A robot wrist is moved by two lead screws in the forearm. This rod carries the push and pull from a screw's nut to the hand, and we need 20 a year.

It has a ball joint at each end. The balls run in bought seats, 8 mm outside and 2 mm thick, with centres 77 mm apart. A seat can tilt by 33° on its ball. At the nut, the ball sits in a fork 8 mm wide, whose floor is 5.4 mm from the ball's centre. The rod must be able to tilt in that fork.

Take the straight line between the two centres as datum. With the wrist at the end of both its ranges, the top edge of a fixed wall comes within 0.6 mm of that line, 28 mm from the hand's end. The other side of the line is free.

The force is 168 N for long periods and 236 N at the current limit, in push and pull. Dry and indoors.

A straight strip would strike the wall: half its 5 mm width is 2.5 mm, and only 0.6 mm is free. So the rod is bowed by 3.5 mm at mid-length, away from the wall. At the wall's edge that lifts it by 2.6 mm and leaves about 0.7 mm. On its two balls the rod can also roll about the line of centres, until the seats stop it at 33°. Then a corner of its 2 mm thickness points to the wall, and 0.6 + 0.1 × cos 33° − 1 × sin 33° = 0.1 mm is left. A touch there would only roll the rod upright again.

The bow costs bending. At 236 N it adds 236 × 3.5/8.3 = 99 MPa to 24 MPa of direct stress. The total of 123 MPa is safe in 304 stainless. Sideways, the 2 mm thickness buckles at about 1,070 N, over four times the load.

A flat part with a bow in its own plane is simply cut to shape by laser, with no bending afterwards. The eyes are then reamed to 7.98 mm, so the 8 mm seats press in.

Each eye has 5.2 mm outer radius, which clears the fork's floor by 0.2 mm, or by 0.1 mm at worst, when the rod has rolled by about 11°, and leaves 1.2 mm of metal round the seat.

CAD program (CadQuery, mm):

```python
"""Push rod. Bowed to clear the forearm's front wall."""

from math import atan2, degrees, dist
import cadquery as cq

TIGHT = 0.02
PUSH_ROD = 77


def heading(a, b):
    return degrees(atan2(b[1] - a[1], b[0] - a[0]))


def bar(a, b, wide, thick):
    """A round-ended bar from a to b."""
    middle = (a[0] + b[0]) / 2, (a[1] + b[1]) / 2
    return cq.Workplane("XY").center(*middle).slot2D(dist(a, b) + wide, wide, heading(a, b)).extrude(thick)


path = [(0, 0), (PUSH_ROD / 2, -3.5), (PUSH_ROD, 0)]
thick = 2
eye = 5.2
seat = 8
bore = seat - TIGHT
wide = 5

ends = cq.Workplane("XY").pushPoints([path[0], path[-1]])

part = (
    bar(path[0], path[1], wide, thick)
    .union(bar(path[1], path[2], wide, thick))
    .union(ends.circle(eye).extrude(thick))
    .cut(ends.circle(bore / 2).extrude(thick))
)

result = part
```
